Beside the robot stands its glue supply, and all of it needs a common base. Datum: the tank's axis and your top face, which stands 60 mm above the bench; x to the right, y to the rear.

- Tank: four M6 threads in its floor on a radius of 55, at 45 degrees to the axes. A fitting hangs from its middle, 41.6 across corners, and a hose runs from it under your part.
- The hose, 22 thick with 24 mm ferrules at its ends, comes up again at (0, 146), where the lower ferrule stands in your part. A 16 mm rod beside it has an M6 thread in its foot at (−15.4, 158.9).
- Hose gallows: M6 screws from above at (−40, 188) and (−40, 242).
- Air box: M6 screws from above at (26, 185) and (26, 295).

The robot's side begins at x = 87.5. Loaded, the supply weighs about 25 kg and reaches 710 above the bench. Benches are uneven, and silicone gets spilt. 400 a year.

Here a flat plate does it: 185 x 440 x 12 mm of 6061, its outline and two openings milled on a vacuum table, the holes drilled in a jig, then painted.

Strength doesn't set the thickness. With 170 N of tank between the feet, the stress at the large opening is only about 4 MPa. The 12 mm give the M8 levelling feet and the M6 screws of gallows and air box full threads.

The 46 mm opening passes the fitting with 2 mm to spare at its corners, so the tank can be lowered on with it in place. The hose has a 27 mm hole. One of 25 mm would leave only 0.5 mm round its ferrule, too little for a bought hose with elbows and a pipe under the plate. The 27 mm give 1.5 mm all round and leave 3.3 mm of wall to the rod's screw hole.

The feet stand 22 mm in from the edges, 141 x 396 mm apart. The right edge stops 2.5 mm short of the robot. This footing is narrow for the height: a push of about 27 N at the top tips the supply to the left, so it must be bolted to the bench. A clamp on the free left edge would hardly help, since the supply tips about the left feet.

The plate therefore has two holes of 9 mm, at (40, −103) and (65, 125), for M8 bolts down through the bench. They stand 118 and 143 mm from the line of the left feet, so even a push of 250 N to the left at the top pulls each with less than 0.7 kN. To the right, toward the robot, the supply tips about the right feet, and only the front bolt holds it, 23 mm inside their line: the same push pulls it with about 7 kN. A bolt of class 8.8 bears that, and the plate, bent there over some 50 mm of its width, sees about 135 MPa, half its yield. Their nuts are drawn up only finger-tight under the bench, each locked with a second nut. The plate stands 48 mm clear of the bench, and an M8 at full torque pulls with some 15 kN, which would bend it for good.

The model, in CadQuery:

```python
"""Feed plate. About the tank's axis, its top in z = 0."""

import math
import cadquery as cq

BOTH = (1, -1)
CLEAR = {3: 3.4, 4: 4.5, 5: 5.5, 6: 6.6}
FEED_X, FEED_Y, FEED_T, FEED_INSET = (-445, -260), (70, 510), 12, 22
FEED_FEET = [(x, y) for x in (FEED_X[0] + FEED_INSET, FEED_X[1] - FEED_INSET) for y in (FEED_Y[0] + FEED_INSET, FEED_Y[1] - FEED_INSET)]
TANK_AT = (-345, 187)
TANK_BOLT_R = 55
SWING_TURN = 45
RISER_Y = 333
RISER_D = 22
STAY_OFF = 20.1
STAY_TURN = 140
STAY_AT = (TANK_AT[0] + STAY_OFF * math.cos(math.radians(STAY_TURN)), RISER_Y + STAY_OFF * math.sin(math.radians(STAY_TURN)))
MAST_AT = (-385, 402)
MAST_BOLT = 27
BOX_AT = (-319, 352)
BOX_BOLT_Y = (20, 130)
BENCH_BOLTS, BENCH_HOLE_D = [(40, -103), (65, 125)], 9  # M8, far from the left feet, about which the supply would tip


def mid(span):
    return (span[0] + span[1]) / 2


def from_tank(x, y):
    """A point of the machine, as seen from the tank's axis."""
    return x - TANK_AT[0], y - TANK_AT[1]


def around(r, turn=SWING_TURN):
    return [(r * math.cos(math.radians(turn + 90 * k)), r * math.sin(math.radians(turn + 90 * k))) for k in range(4)]


mast_bolts = [from_tank(MAST_AT[0], MAST_AT[1] + s * MAST_BOLT) for s in BOTH]
box_bolts = [from_tank(BOX_AT[0], BOX_AT[1] + y) for y in BOX_BOLT_Y]

result = (
    cq.Workplane("XY")
    .pushPoints([from_tank(mid(FEED_X), mid(FEED_Y))])
    .rect(FEED_X[1] - FEED_X[0], FEED_Y[1] - FEED_Y[0])
    .extrude(-FEED_T)
    .edges("|Z")
    .fillet(3)
    .pushPoints([(0, 0)])
    .hole(2 * 23)
    .pushPoints([(0, RISER_Y - TANK_AT[1])])
    .hole(RISER_D + 2 * 2.5)  # 1.5 round the hose's ferrule, which is 2 thicker than the hose
    .pushPoints([*around(TANK_BOLT_R), from_tank(*STAY_AT)])
    .hole(CLEAR[6])
    .pushPoints([from_tank(x, y) for x, y in FEED_FEET])
    .hole(8)  # M8 thread
    .pushPoints(mast_bolts + box_bolts)
    .hole(6)  # M6 thread
    .pushPoints(BENCH_BOLTS)
    .hole(BENCH_HOLE_D)
)
```
